The load cable of an outdoor fuse cutout is clamped to the tail of a thin bronze contact strip below the hinge. This part stiffens that tail. The datum is the clamp bolt's axis, at the strip's underside; x runs outward, z up.

- A 5/16 inch bolt with a 16 mm washer clamps the part from below, against the strip and the hinge.
- The strip bends down behind the part, with a 9.8 mm inside radius, and leans outward by 8° on its way down.
- The connector's 3/8 inch carriage bolt crosses the strip's front face at x = −17.3, z = −24.5, square to it. Its square neck must not turn.
- The connector also has a 5 mm square peg, 17 mm further down. It reaches 2.3 mm past the strip and must keep the connector from turning.
- The cable pulls down with 100 N, on a lever of up to 45 mm about the clamp bolt.
- The strip alone carries the current.
- Rain for 30 years; 20,000 pieces a year.

With the current left to the bronze strip, this part only has to hold the cable's pull, so it is galvanised S235, stamped and bent from 4.76 mm strip 26 mm wide.

The stress is highest at the clamp bolt's hole, where 17.3 mm of width is left: 100 N × 45 mm = 4.5 N m, on 65 mm³, is 69 MPa.

The flat leg lies under the strip. The long leg goes down at the strip's own 8° slant, so that the two touch over the whole area that the connector clamps. The bend has a 5 mm inside radius, just over one thickness. Its outside is then 9.8 mm and fills the strip's bend, and the clamp bolt's washer still sits on flat metal.

Two square holes line up with those in the strip. The 10.3 mm one holds the carriage bolt's neck while the nut is turned. The 5.7 mm one takes the connector's peg, so a sideways pull on the cable can't swing the connector round. The lower end is turned outward into a short foot.

The model, in build123d:

```python
"""Lower terminal.

The origin is the axis that the fuse swings on, with x outward and z up.
The clamp bolt's axis is at x = -61, the strip's underside at z = 25.79.
"""

from math import cos, radians, sin
from build123d import *

BOLT_HOLE = 8.7
SQUARE_HOLE = 10.3
BOLT_X = 57
PLATE_T = 4.76
PEG_Y = 17
PIVOT_X = 118
HEAD_BOTTOM = 27
HINGE_BOLT_X = BOLT_X - PIVOT_X
BLADE_T = 1.21
BLADE_Z = HEAD_BOTTOM - BLADE_T / 2
LUG_Z, LUG_X, LUG_SLANT, LUG_L, LUG_W = BLADE_Z - (BLADE_T + PLATE_T) / 2, -79, 8, 54.5, 26
LUG_FOOT = (LUG_X + LUG_L * sin(radians(LUG_SLANT)), LUG_Z - LUG_L * cos(radians(LUG_SLANT)))
LUG_PATH = [(LUG_FOOT[0] + 14.5, LUG_FOOT[1] + 2), (*LUG_FOOT, 5), (LUG_X, LUG_Z, 5), (HINGE_BOLT_X + 11, LUG_Z)]
LUG_HOLES, PEG_HOLE = (-22, -22 - PEG_Y), 5.7


def outline(corners):
    with BuildSketch() as sketch:
        Polygon(*[c[:2] for c in corners], align=None)
        for x, y, radius in (c for c in corners if len(c) > 2):
            fillet(sketch.vertices().sort_by_distance((x, y))[0], radius)
    return sketch.sketch.face()


def box_outline(x0, x1, z0, z1, *radius):
    return outline([(x0, z0, *radius), (x1, z0, *radius), (x1, z1, *radius), (x0, z1, *radius)])


def disc(x, y, d):
    return Face(Wire.make_circle(d / 2, Plane((x, y, 0))))


def raised(face, start, end, taper=0, edge=0):
    """A face in xy extruded from z = start to end, leaning in by taper, its last edge rounded."""
    body = Solid.extrude(face, (0, 0, abs(end - start)))
    if taper:
        body = body.draft(body.faces().sort_by(Axis.Z)[1:-1], Plane.XY, taper)
    if edge:
        body = body.fillet(edge, body.faces().sort_by(Axis.Z)[-1].edges())
    return Pos(0, 0, start) * (body if end > start else body.mirror(Plane.XY))


def side(face, start, end, taper=0, edge=0):
    """A side outline (x, z) extruded from y = start to end."""
    return Plane.XZ * raised(face, -start, -end, taper, edge)


def leg(path, k):
    """The mid-plane of a strap's k-th straight, from its first corner along x."""
    (x0, z0), (x1, z1) = path[k][:2], path[k + 1][:2]
    return Plane((x0, 0, z0), (x1 - x0, 0, z1 - z0), (z0 - z1, 0, x1 - x0))


def strap(path, thick, width):
    """A strip bent along its path."""
    normals = [leg(path, k).z_dir for k in range(len(path) - 1)]
    left, right = [], []
    for (x, z, *radius), a, b in zip(path, normals[:1] + normals, normals + normals[-1:]):
        mitre = (a + b) * (thick / 2 / (1 + a.dot(b)))
        turns_left = a.cross(b).Y < 0
        left.append((x + mitre.X, z + mitre.Z, *[r + thick * (not turns_left) for r in radius]))
        right.append((x - mitre.X, z - mitre.Z, *[r + thick * turns_left for r in radius]))
    return side(outline(right + left[::-1]), -width / 2, width / 2)


def pierce(plane, face, reach=6):
    add(plane * raised(face, -reach, reach), mode=Mode.SUBTRACT)


def square(x, y, size):
    return box_outline(x - size / 2, x + size / 2, y - size / 2, y + size / 2, 0.8)


with BuildPart() as part:
    add(strap(LUG_PATH, PLATE_T, LUG_W))
    pierce(leg(LUG_PATH, 1), square(LUG_L + LUG_HOLES[0], 0, SQUARE_HOLE), 3)
    pierce(leg(LUG_PATH, 1), square(LUG_L + LUG_HOLES[1], 0, PEG_HOLE), 3)
    pierce(leg(LUG_PATH, 2), disc(HINGE_BOLT_X - LUG_X, 0, BOLT_HOLE), 3)

result = part.part
```
